Ahead of a press tool the incoming strip, 55 mm wide and 0.5 mm thick, needs something under it so that its end can't drop below the die face. Two guide rails, 5 mm thick, already overhang the die plate there. Measured from the tool's centre, the plate ends at x 313 and the rails at x 348; they cover y 25.5 to 50.5 on each side, with their undersides level with the die face. Out to y 27.65 a rebate 3.6 mm high is cut into those undersides, and the strip's edges run in it.

Hang the support from the rails. Each has an M4 thread right through at (330, ±38), and M4 × 10 cap screws come from below; their tips must not stand out on top. The load is only the strip's own weight and a careless hand. Ten a year.

Nothing here is loaded or worn enough to need hardening, so a plain block of mild steel S235, milled all round, will do.

It is 34.8 mm long and 101 mm wide, which fills the overhang and matches the rails' outer edges. It starts 0.2 mm clear of the die plate, so it never pushes against the plate's end. Its top lies against the rails and so comes level with the die face, and a strip end slides across without a step up.

The 5.5 mm thickness follows from the screws. Of their 10 mm length, 4.5 mm enters the 5 mm rail, and the tips stay 0.5 mm below its top. The two holes are 4.5 mm, enough to let the block be lined up before tightening. Top and bottom edges are chamfered 0.4 mm for the strip and for fingers.

CAD program (build123d, mm):

```python
"""Strip support."""

from build123d import *

UP = (Align.CENTER, Align.CENTER, Align.MIN)


def pairs(xs, y):
    """Places on both sides of the strip."""
    return [(x, side * y) for x in xs for side in (-1, 1)]


LENGTH = 626
RAIL_OUT = 50.5
RAIL_EDGE = 0.4
ENTRY_TO = 348
ENTRY_HOLE_Y = 38
SUPPORT_SCREW_X = 330
SUPPORT_FROM = LENGTH / 2 + 0.2
SUPPORT_T = 5.5
SUPPORT_CLEAR = 4.5

with BuildPart() as support:
    with Locations(((SUPPORT_FROM + ENTRY_TO) / 2, 0)):
        Box(ENTRY_TO - SUPPORT_FROM, 2 * RAIL_OUT, SUPPORT_T, align=UP)
    chamfer(support.edges().filter_by(Plane.XY), RAIL_EDGE)
    with Locations(pairs([SUPPORT_SCREW_X], ENTRY_HOLE_Y)):
        Hole(SUPPORT_CLEAR / 2)

result = support.part
```
